A worm reducer turns a hanging lead screw, but the reducer's hollow shaft has a 25 mm bore, 112 mm long with an 8 mm keyway, while the screw's end is 18 mm and has a seat for a 6 x 6 x 40 key. This part joins them. Measured up from the hollow shaft's lower end, the screw reaches 51 mm and the middle of its key lies at 26 mm. Torque is 13.6 N m, with peaks of 25 N m. The screw normally hangs in its own bearings; if their locknut lets go, this part must hold its 1.1 kN after a drop of about 1 mm. The reducer is lowered on last. Sixty a year are built.

I turn it from C45 bar, 24.97 mm outside to slide into the 25 mm bore, and ream the 18 mm bore true to the finished outside. The bore is 56 mm deep, 5 mm more than the screw needs.

The wall is only 3.5 mm, too thin for a keyway inside it. So the screw's key goes in from outside, through a closed window, and the hollow shaft then keeps it in. The key bears on 2.5 x 34 mm: 13,600 / 9 / 85 = 18 MPa. The 8 mm key for the reducer sits higher, in the solid part, on the opposite side, so the window never faces the hub's keyway.

The sleeve is 113 mm long, 1 mm more than the hollow shaft. A washer screwed to its top, by an M6 thread, stands clear in normal running. If the locknut fails, the washer lands on the hub and the window's closed end holds the screw by its key.

The part in FreeCAD (millimetres):

```python
"""Drive sleeve. Keyed to the screw and to the worm wheel. Its end washer stands 1 over the wheel's hub, and catches the screw if the locknut lets go."""

import math
import FreeCAD as App
import Part
from FreeCAD import Vector

X, Y, Z = Vector(1, 0, 0), Vector(0, 1, 0), Vector(0, 0, 1)
PITCH = {4: 0.7, 5: 0.8, 6: 1, 8: 1.25, 10: 1.5, 12: 1.75}
TAP_DRILL = {4: 3.3, 5: 4.2, 6: 5, 8: 6.8, 10: 8.5, 12: 10.2}
DRILL_POINT, LEAD_IN = 140, 0.5
DRIVE_D, KEY_W, KEY_L, KEY_DEPTH = 18, 6, 40, 3.5  # the screw's end and its DIN 6885 key; BOOM_OUTPUT hands these sizes to key_seat
DRIVE_PLAY = 0.03


class Output:
    """A reducer's hollow shaft: bore H8 and length; its DIN 6885 key (width, height, depth in the shaft)."""

    def __init__(self, bore, length, key):
        self.bore = bore
        self.length = length
        self.key = key


LIFT_OUTPUT = Output(25, 112, (8, 7, 4))
BOOM_OUTPUT = Output(DRIVE_D, 78, (KEY_W, KEY_W, KEY_DEPTH))
SLEEVE_L, SLEEVE_BORE_L, SLEEVE_KEYS = LIFT_OUTPUT.length + 1, 56, (26, 86)  # takes the screw's end up to the reducer's bore


def stopped_hole(d, depth, spot, way):
    """A blind hole with its drill point, from its mouth along way."""
    point = Part.makeCone(d / 2, 0, d / 2 / math.tan(math.radians(DRILL_POINT / 2)), spot + way * depth, way)
    return Part.makeCylinder(d / 2, depth, spot, way).fuse(point)


def tapped_hole(d, depth, spot, way):
    """A blind tapped hole: the thread at its full size, and the core drilled deeper."""
    core = stopped_hole(TAP_DRILL[d], depth + 3 * PITCH[d], spot, way)
    return Part.makeCylinder(d / 2, depth, spot, way).fuse(core)


def key_outline(output, z, side=X):
    """A parallel key on the floor of its seat, in that side of the shaft for that output."""
    wide, _, deep = output.key
    centre = side * (output.bore / 2 - deep) + Z * z
    across, end = Y * (wide / 2), Z * (KEY_L / 2)
    straight = Z * (KEY_L / 2 - wide / 2)
    a, b = centre + across - straight, centre + across + straight
    c, d = centre - across + straight, centre - across - straight
    return Part.Face(Part.Wire([
        Part.LineSegment(a, b).toShape(),
        Part.Arc(b, centre + end, c).toShape(),
        Part.LineSegment(c, d).toShape(),
        Part.Arc(d, centre - end, a).toShape(),
    ]))


def key_seat(z, output=BOOM_OUTPUT, side=X):
    return key_outline(output, z, side).extrude(side * (2 * output.key[1]))


SLEEVE_BORE = stopped_hole(DRIVE_D, SLEEVE_BORE_L, Vector(0, 0, 0), Z)
SLEEVE_TAP = tapped_hole(6, 12, Vector(0, 0, SLEEVE_L), Vector(0, 0, -1))

part = Part.makeCylinder((LIFT_OUTPUT.bore - DRIVE_PLAY) / 2, SLEEVE_L)
part = part.makeChamfer(LEAD_IN, [e for e in part.Edges if isinstance(e.Curve, Part.Circle)])
part = part.cut(SLEEVE_BORE).cut(SLEEVE_TAP)
part = part.cut(key_seat(SLEEVE_KEYS[0]))  # a window, opposite the hub's keyway: the bore keeps the screw's key in it
part = part.cut(key_seat(SLEEVE_KEYS[1], LIFT_OUTPUT, Vector(-1, 0, 0)))

result = part.removeSplitter()
Part.show(result)
```
